Design the lifting point for a 1,400 kg test table. Two are used per table, 40 a year, each serving the left and right sides at one station.

The base is a steel box with 10 mm side walls, 1,026 mm apart over their outer faces, and the space between them is later filled with concrete. The lifting line lies 80 mm above the floor plate. That plate's edges are 547 mm from the centre line, and nothing should stick out past them when the hoist rings are off.

Riggers screw in M20 swivel hoist rings, which pull about 40 mm outside the face they seat on. With four slings of unequal length, assume that two rings carry the whole table.

One bar right through the box serves both sides and ties them together, so the 10 mm walls do not carry the lifting moment alone.

It is 40 mm round mild steel, sawn to 1,076 mm. Each end stands 25 mm out of the wall, which leaves room for a weld all round and keeps it 9 mm inside the floor plate's edge. Both ends are tapped M20, 36 mm deep, after welding, so heat cannot spoil the threads.

The weakest section is at the wall, where the thread hollows the bar. With 6.9 kN on one ring and a 65 mm lever, the moment is 449 N m. A 40 mm round with a 20 mm hole has a modulus of 5,890 mm³, giving 76 MPa, about a third of yield.

CAD program (build123d, mm):

```python
"""Lifting bar, lying along X. The origin is the middle of its axis, 80 mm above the floor plate."""

from build123d import *

MOAT_W = 948
LIFT_D = 40
LIFT_OUT = 64
LIFT_TAP = 36
COARSE = {4: 0.7, 5: 0.8, 6: 1, 8: 1.25, 10: 1.5, 12: 1.75, 20: 2.5, 24: 3}
M = {d: (d, pitch) for d, pitch in COARSE.items()}
UNDER = (Align.CENTER, Align.CENTER, Align.MAX)
LIFT_L = MOAT_W + 2 * LIFT_OUT


def facing(at, way):
    """A place on a face, its z pointing out of it."""
    return Location(at, {"-Y": (90, 0, 0), "+Y": (-90, 0, 0), "+X": (0, 90, 0), "-X": (0, -90, 0), "-Z": (180, 0, 0)}[way])


def both_sides(x, y, z):
    return [facing((-x, y, z), "-X"), facing((x, y, z), "+X")]


def tap_drill(size, depth):
    """Diameter and depth of the drilled hole under a thread."""
    d, pitch = size
    return round(d - pitch + 0.01, 1), round(depth + 2.5 * pitch)


def tapped_hole(size, depth):
    core, core_depth = tap_drill(size, depth)
    Cylinder(size[0] / 2, depth, align=UNDER, mode=Mode.SUBTRACT)
    Cylinder(core / 2, core_depth, align=UNDER, mode=Mode.SUBTRACT)


with BuildPart() as bar:
    Cylinder(LIFT_D / 2, LIFT_L, rotation=(0, 90, 0))
    with Locations(*both_sides(LIFT_L / 2, 0, 0)):  # for M20 swivel hoist rings
        tapped_hole(M[20], LIFT_TAP)

result = bar.part
```
